- First gear of a solar toy car's drive, on the motor's shaft.
- Shaft: plain, 2 mm, no flat or key. It stands out 5 mm from the face of the motor's holder, which is the datum.
- Mating gear: nylon, 46 teeth, module 0.5, 20 degrees. Centres are 16.1 mm, of which 0.1 mm is room for the nylon to swell.
- That gear's teeth lie 1.5 to 3 mm from the datum and drift 0.3 mm either way.
- Up to 0.7 mN m, 2,900 rpm, no grease.
- Fitted by the maker in a hand press; 20,000 a year.

Centres of 16.0 mm at module 0.5 mean 64 teeth in the pair, so this gear has 18. That is just above the 17 at which a 20 degree tooth starts to be undercut.

It is moulded in acetal, which runs dry against nylon. Three pin gates between bore and teeth fill it evenly and keep it round.

The mating teeth need less than half of its 4.5 mm length. The rest is there for grip on a plain shaft: the bore is 1.95 mm, a press fit, with a 0.3 mm lead-in at the end that goes on first. Pressed flush with the shaft's tip, it starts 0.5 mm clear of the holder and covers the other gear at both ends of its drift.

The part in CadQuery (millimetres):

```python
"""Pinion. z = 0 is the end that goes on first, 0.5 mm out from the holder's face; +z points to the shaft's tip."""

from math import acos, cos, pi, radians, sin, tan
import cadquery as cq

press_bore = 1.95  # 0.05 tight on a plain shaft
lead_in = 0.3
module, pressure_angle = 0.5, 20
pinion_teeth = 18
thinning = 0.03  # off each tooth
pinion_width = 4.5


def polar(r, angle):
    return r * cos(angle), r * sin(angle)


def gear_outline(teeth, shift=0):
    """Involute teeth with round roots; one tooth points along +x."""
    alpha = radians(pressure_angle)
    pitch_r = module * teeth / 2
    base_r = pitch_r * cos(alpha)
    tip_r = pitch_r + module * (1 + shift)
    foot_r = pitch_r - module * (1 - shift)
    root_r = foot_r - module / 4
    start_r = max(base_r, foot_r)

    def half_tooth(r):
        roll = acos(min(base_r / r, 1))
        return (pi / 2 + 2 * shift * tan(alpha) - thinning / module) / teeth + tan(alpha) - alpha - tan(roll) + roll

    radii = [start_r + (tip_r - start_r) * share for share in (0, 0.15, 0.4, 0.7, 1)]
    step = 2 * pi / teeth
    foot = half_tooth(foot_r)
    outline = cq.Workplane("XY").moveTo(*polar(foot_r, -foot))
    for k in range(teeth):
        middle = k * step
        rising, falling = ([polar(r, middle + way * half_tooth(r)) for r in radii] for way in (-1, 1))
        if foot_r < base_r:
            outline = outline.lineTo(*rising[0])
        outline = (
            outline.spline(rising[1:], includeCurrent=True)
            .threePointArc(polar(tip_r, middle), falling[-1])
            .spline(falling[-2::-1], includeCurrent=True)
        )
        if foot_r < base_r:
            outline = outline.lineTo(*polar(foot_r, middle + foot))
        outline = outline.threePointArc(polar(root_r, middle + step / 2), polar(foot_r, middle + step - foot))
    return outline.close()


result = (
    gear_outline(pinion_teeth)
    .extrude(pinion_width)
    .faces("<Z")
    .workplane(origin=(0, 0, 0))
    .cskHole(press_bore, press_bore + 2 * lead_in, 90)
)
```
